- Drives a gripper's cam up and down by air at 0.1 to 0.6 MPa, 60 cycles a minute; 1,200 needed yearly.
- Heights are from the piston's underside, resting on the cap's 20 mm boss.
- Cylinder: 40 mm bore, at full size from 1.6 upward. Ceiling at 18.12, with a 20 mm passage and lip seal for the rod. Stroke 5.12.
- The upper air hole enters the bore between 15.45 and 17.45 and must stay open.
- Fixed centre tube: 11.5 across; air must not pass along it.
- Cam: seats on the rod's end at 27.95. Its hub is M16 × 1, 20.5 long, with a 16.4 mm pilot 2 long. The cam is already in place, so the joint is tightened from below.
- Magnetic switches outside the cylinder, 28 from the centre line, must sense both ends of travel.

Piston and rod are one turned piece of 6061-T6, so bore, rim and rod run true without a joint. Hard anodising lets it slide; the rod is then polished.

The rim is 39.9 mm across and 10.3 high. Raised, it ends at 15.42, just under the air hole. A hub, 23 mm across and 13 high, meets the ceiling and leaves 841 mm² open, so 0.1 MPa still starts it with 84 N.

One double-acting seal sits in a 31 mm groove from 1.5 to 4.5, so its rounded bead seals above the eased bore. Above it a 29.5 mm groove takes a split magnet ring. An O-ring on the tube is squeezed only 11 percent, to keep drag low.

The rod is 19.9 mm and keeps 1.95 mm of wall over the M16 thread. Two 3 mm holes in the underside take a pin spanner.

CAD program (build123d, mm):

```python
"""Piston. Hollow piston and rod in one"""

from math import radians, tan
from build123d import *

EDGE = 0.3  # broken edges
LEAD_IN = 0.5  # chamfers that lead one piece into another
SEAL_LEAD = 20  # degrees, where a seal slides on
DRILL_POINT = 140  # degrees, at the bottom of blind holes
RUN_PLAY = 0.1  # on diameter, beside a seal, before anodising
PISTON_SEAL_BORE = 31
PISTON_SEAL_W = 3
CORD_W = 2
TUBE_SEAL_DEPTH = 1.34
BODY_H = 37
BORE_D = 40
ROD_D = 20
RING_Z = 3.8
RING_T = 1.75
PILOT_H = 2
CAM_LIFT = 0.5  # above the body's pilot when closed
HUB_THREAD = 16
HUB_PITCH = 1
HUB_PILOT_D = 16.5
PISTON_D, PISTON_T = BORE_D - RUN_PLAY, 10.3
STOP_D, STOP_H = 23, 13  # the hub that meets the bore's ceiling
PISTON_SEAL_Z, TUBE_SEAL_Z = 1.5, 1.5  # lower flanks of their grooves
MAGNET_Z, MAGNET_GROOVE_D, MAGNET_GROOVE_W = 5.7, 29.5, 3.3
ROD_PILOT_L, ROD_THREAD_L, ROD_CORE_L = 2.5, 21.5, 23
SPANNER_D, SPANNER_L, SPANNER_CIRCLE = 3, 4, 24  # for a pin spanner
CAP_H = 6
TUBE_D = 11.5
CAP_Z = RING_Z + RING_T
PISTON_Z = CAP_Z + CAP_H
CAM_Z = BODY_H + PILOT_H + CAM_LIFT
PISTON_L = CAM_Z - PISTON_Z
CORNER = (Align.MIN, Align.MIN)


def point_length(d):
    return d / 2 / tan(radians(DRILL_POINT / 2))


def seal_ramp(rise, angle=SEAL_LEAD):
    """Length of a seal's lead-in."""
    return rise / tan(radians(angle))


def drilled(*steps, mouth=EDGE):
    """The room of a blind hole under z = 0: (diameter, depth) steps, a chamfered mouth and the drill's point."""
    outline, top = [(0, 0), (steps[0][0] / 2 + mouth, 0)], mouth
    for d, depth in steps:
        outline += [(d / 2, -top), (d / 2, -depth)]
        top = depth
    with BuildPart() as hole:
        with BuildSketch(Plane.XZ):
            Polygon(*outline, (0, -top - point_length(steps[-1][0])), align=None)
        revolve(axis=Axis.Z)
    return hole.part


def rims(part, *places):
    """The circular edges round the centre line at these (diameter, height) places."""
    circles = part.edges().filter_by(GeomType.CIRCLE)
    return [edge for edge in circles for d, z in places if abs(edge.radius - d / 2) < 1e-3 and (edge.arc_center - Vector(0, 0, z)).length < 1e-3]


def groove(inner_d, outer_d, z, width):
    """Section of a turned groove."""
    with BuildSketch(Plane.XZ) as section:
        with Locations((inner_d / 2, z)):
            Rectangle((outer_d - inner_d) / 2, width, align=CORNER)
    return section.sketch


rod_d, bore_d, core_d = ROD_D - RUN_PLAY, TUBE_D + RUN_PLAY, HUB_THREAD - HUB_PITCH
with BuildPart() as piston:
    with BuildSketch(Plane.XZ):
        Polygon((bore_d / 2, 0), (PISTON_D / 2, 0), (PISTON_D / 2, PISTON_T), (STOP_D / 2, PISTON_T), (STOP_D / 2, STOP_H), (rod_d / 2, STOP_H),
                (rod_d / 2, PISTON_L - seal_ramp(LEAD_IN)), (rod_d / 2 - LEAD_IN, PISTON_L), (HUB_PILOT_D / 2, PISTON_L),
                (HUB_PILOT_D / 2, PISTON_L - ROD_PILOT_L), (HUB_THREAD / 2, PISTON_L - ROD_PILOT_L), (HUB_THREAD / 2, PISTON_L - ROD_THREAD_L),
                (core_d / 2, PISTON_L - ROD_THREAD_L), (core_d / 2, PISTON_L - ROD_CORE_L), (bore_d / 2, PISTON_L - ROD_CORE_L), align=None)
    revolve(axis=Axis.Z)
    chamfer(rims(piston, (PISTON_D, 0), (STOP_D, STOP_H), (HUB_PILOT_D, PISTON_L), (bore_d, PISTON_L - ROD_CORE_L)), EDGE)
    chamfer(rims(piston, (PISTON_D, PISTON_T), (bore_d, 0)), LEAD_IN)
    # Grooves for the piston seal, the magnet and the tube seal
    revolve(groove(PISTON_SEAL_BORE, BORE_D, PISTON_SEAL_Z, PISTON_SEAL_W), Axis.Z, mode=Mode.SUBTRACT)
    revolve(groove(MAGNET_GROOVE_D, BORE_D, MAGNET_Z, MAGNET_GROOVE_W), Axis.Z, mode=Mode.SUBTRACT)
    revolve(groove(TUBE_D, TUBE_D + 2 * TUBE_SEAL_DEPTH, TUBE_SEAL_Z, CORD_W), Axis.Z, mode=Mode.SUBTRACT)
    with Locations(Plane.XY.rotated((180, 0, 0))), PolarLocations(SPANNER_CIRCLE / 2, 2):
        add(drilled((SPANNER_D, SPANNER_L)), mode=Mode.SUBTRACT)

result = piston.part
```
